A prosthetic thumb is swung by hand through 68 degrees about a fixed 4 mm shaft, between lugs 13.2 mm apart; this bracket, 250 a year, joins the two. The thumb flexes 60 degrees on a 3 mm pin that crosses the shaft's direction 18.5 mm out. Its housing straddles the bracket with a fork reaching 5.4 mm to one side and 6.4 to the other, whose roof is 7.2 mm from the pin and steps down to 5 mm at the back, from 7.1 mm behind the pin.

A gear wheel, 15.9 mm across and 4 wide, sits on that pin and must not turn; it has a 2 mm hole 4.3 mm from its centre. Loads on it reach 12 N m; under a harder blow the pin in that hole must shear before the wheel's teeth break, and the clinic then drives a new one in. Round the shaft, measured from the arm, two 4 mm balls, one 2 mm to one side of the lugs' middle and one 3 mm to the other, press with 36 N at 202 degrees in one end position and 270 in the other. A window with sides 5.5 mm either side of the shaft's axis, centred on 146 degrees at mid-swing, must end the swing.

Sprung balls ride on the hub at every swing, and both motions end on this piece, so it is stainless 420, milled, with the balls' track hardened.

The hub is 13 mm long, 0.1 mm a side between the lugs, and 5 mm in radius. Four conical dimples, 1.8 mm deep, take the two balls in both positions and leave about 1.2 mm of wall over the 4.05 mm bore. A tail 4 mm wide and 6.9 mm in radius meets the window's sides 34 degrees either way.

The arm widens to 11.6 mm, 0.1 mm inside the fork on each side. A 4.2 mm slot for the wheel splits it into ears of 3.2 and 4.2 mm, and a 2 mm pin of unhardened stainless that passes through the wheel and sits in both ears stops the wheel turning. At 12 N m that pin sees 12 / 0.0043 = 2,800 N, shared between the ears: 2,800 / (2 x 3.14) = 446 MPa across its two sections, about as much as soft stainless bears, so a harder blow shears it. A hardened pin must not take its place.

Each ear has a heel and a shoulder that meet the housing's roof 1.5 degrees beyond the two ends of flexion.

The model, in CadQuery:

```python
"""Swing bracket."""

import math
import cadquery as cq

WHEEL_W = 4
WHEEL_OD = 15.9
LEAD_IN = 0.3
SLOT_SIDES = (-5.4, 6.4)
SLOT_TOP = 7.2
LEDGE_Z = 5
HEEL = ((-6.4, -1), (-7.9, 3), (-7.9, LEDGE_Z), (0, LEDGE_Z))  # as it lies against the ledge
PIN_D = 3
DOWEL = 2
PIN_PRESS = 0.01
SIDE_PLAY = 0.1
OVERRUN = 1.5
DRIVE_R = 4.3
SWING_SIDE = 22
SWING_RANGE = 68
SWING_ARM = 18.5
THUMB_SHUT, THUMB_RANGE = 5, 60
BRACKET_W, HUB_R, SWING_SHAFT, TAIL_R, TAIL_W = 13, 5, 4, 6.9, 4
EAR_SHOULDER, EAR_FROM = ((2.4, 5.6, 3), (4.4, SLOT_TOP), (5.9, SLOT_TOP), (6.8, 6.2)), 11  # as it lies under the housing's nose
FORK = (SLOT_SIDES[0] + SIDE_PLAY, SLOT_SIDES[1] - SIDE_PLAY)
HUB_BORE = SWING_SHAFT + 0.05
TAIL_ANGLE = 90 + SWING_SIDE + SWING_RANGE / 2
TAIL_FILLET = 2.1
DIMPLE_ANGLES = (180 + SWING_SIDE, 180 + SWING_SIDE + SWING_RANGE)
DIMPLE_DEPTH = 1.8
THUMB_BALLS = (-2, 3)  # along the swing axis, counted against x; the thumb holds 0.43 N m, with friction 0.8


def polar(r, degrees):
    return r * math.cos(math.radians(degrees)), r * math.sin(math.radians(degrees))


def side(corners, y0, y1):
    """An outline in x and z, from y0 to y1, through corners (x, z) or (x, z, radius)."""
    body = cq.Workplane("XZ", origin=(0, y1, 0)).polyline([c[:2] for c in corners]).close().extrude(y1 - y0)
    for x, z, *r in corners:
        if r:
            corner = cq.selectors.NearestToPointSelector((x, (y0 + y1) / 2, z))
            body = body.edges("|Y").edges(corner).fillet(r[0])
    return body


def sink(d, at, way):
    """A 90 degree countersink, d across at its mouth."""
    start = cq.Vector(*at) - cq.Vector(*way) * 0.2
    return cq.Workplane(obj=cq.Solid.makeCone(d / 2 + 0.2, 0, d / 2 + 0.2, start, cq.Vector(*way)))


def swung(corners, degrees):
    """Corners turned about their origin."""
    c, s = polar(1, degrees)
    return [(x * c - y * s, x * s + y * c, *r) for x, y, *r in corners]


def fork_bend(y):
    """The lower and upper end of the 4 mm bend where the hub's flank leans out to the fork's side at y."""
    lean = math.atan((abs(y) - HUB_R) / (EAR_FROM - 8))
    d = 4 * math.tan(lean / 2)
    low = (math.copysign(HUB_R, y), 8 - d)
    high = (math.copysign(HUB_R + d * math.sin(lean), y), 8 + d * math.cos(lean))
    return low, high


def bracket_section():
    """Seen along the swing axis: hub, stop tail and the fork for the wheel."""
    top = SWING_ARM + BRACKET_W / 2
    way = 90 - TAIL_ANGLE
    # where the tail's fillets meet the hub and the tail
    spread = math.degrees(math.asin((TAIL_W / 2 + TAIL_FILLET) / (HUB_R + TAIL_FILLET)))
    reach = math.sqrt((HUB_R + TAIL_FILLET) ** 2 - (TAIL_W / 2 + TAIL_FILLET) ** 2)
    tail = swung(
        ((reach, TAIL_W / 2), (TAIL_R, TAIL_W / 2), (TAIL_R, -TAIL_W / 2), (reach, -TAIL_W / 2)), way
    )
    (left_low, left_high), (right_low, right_high) = fork_bend(FORK[0]), fork_bend(FORK[1])
    body = (
        cq.Workplane("YZ", origin=(-BRACKET_W, 0, 0))
        .moveTo(HUB_R, 0)
        .threePointArc(polar(HUB_R, (way + spread) / 2), polar(HUB_R, way + spread))
        .tangentArcPoint(tail[0], relative=False)
        .lineTo(*tail[1])
        .lineTo(*tail[2])
        .lineTo(*tail[3])
        .tangentArcPoint(polar(HUB_R, way - spread), relative=False)
        .threePointArc(polar(HUB_R, (way - spread - 180) / 2), (-HUB_R, 0))
        .lineTo(*left_low)
        .tangentArcPoint(left_high, relative=False)
        .lineTo(FORK[0], EAR_FROM)
        .lineTo(FORK[0], top)
        .lineTo(FORK[1], top)
        .lineTo(FORK[1], EAR_FROM)
        .lineTo(*right_high)
        .tangentArcPoint(right_low, relative=False)
        .close()
        .extrude(2 * BRACKET_W)
    )
    slot_w = WHEEL_W + 0.2
    slot = (
        cq.Workplane("YZ", origin=(-BRACKET_W - 1, 0, top))
        .slot2D(BRACKET_W + WHEEL_OD + slot_w, slot_w, 90)
        .extrude(2 * BRACKET_W + 2)
    )
    return body.cut(slot)


def on_hub(r, angle, x=0):
    """A point r from the swing axis, so many degrees round from the bracket's arm."""
    return (x, *polar(r, 90 - angle))


def hub_dimples():
    return [(on_hub(HUB_R, angle, -x), on_hub(-1, angle)) for angle in DIMPLE_ANGLES for x in THUMB_BALLS]


def bracket_side():
    """Seen along the thumb's pin: each ear has a heel that stops the shut thumb, and a shoulder that stops the open one."""
    half = BRACKET_W / 2
    heel, shoulder = swung(HEEL[1:3], OVERRUN - THUMB_SHUT), swung(EAR_SHOULDER, -THUMB_SHUT - THUMB_RANGE - OVERRUN)
    top = swung(((3.5, LEDGE_Z, 3),), OVERRUN - THUMB_SHUT)
    ear = [(x, z + SWING_ARM, *r) for x, z, *r in ((-half, 0, 4), *heel, *top, *shoulder, (half, -5.5, 2.5))]
    return [(-half, -TAIL_R - 2), *ear, (half, -TAIL_R - 2)]


half = BRACKET_W / 2
dowel_bore = DOWEL - PIN_PRESS
result = (
    bracket_section()
    .intersect(side(bracket_side(), -BRACKET_W, BRACKET_W))
    .copyWorkplane(cq.Workplane("YZ", origin=(half, 0, 0)))
    .cskHole(HUB_BORE, HUB_BORE + 2 * LEAD_IN, 90)
    .copyWorkplane(cq.Workplane("XZ", origin=(0, FORK[0], SWING_ARM)))
    .cskHole(PIN_D, PIN_D + 2 * LEAD_IN, 90)
    .copyWorkplane(cq.Workplane("ZX", origin=(0, FORK[1], SWING_ARM - DRIVE_R)))
    .cskHole(dowel_bore, dowel_bore + 2 * LEAD_IN, 90)
)
for place, inward in hub_dimples():
    result = result.cut(sink(2 * DIMPLE_DEPTH, place, inward))
```
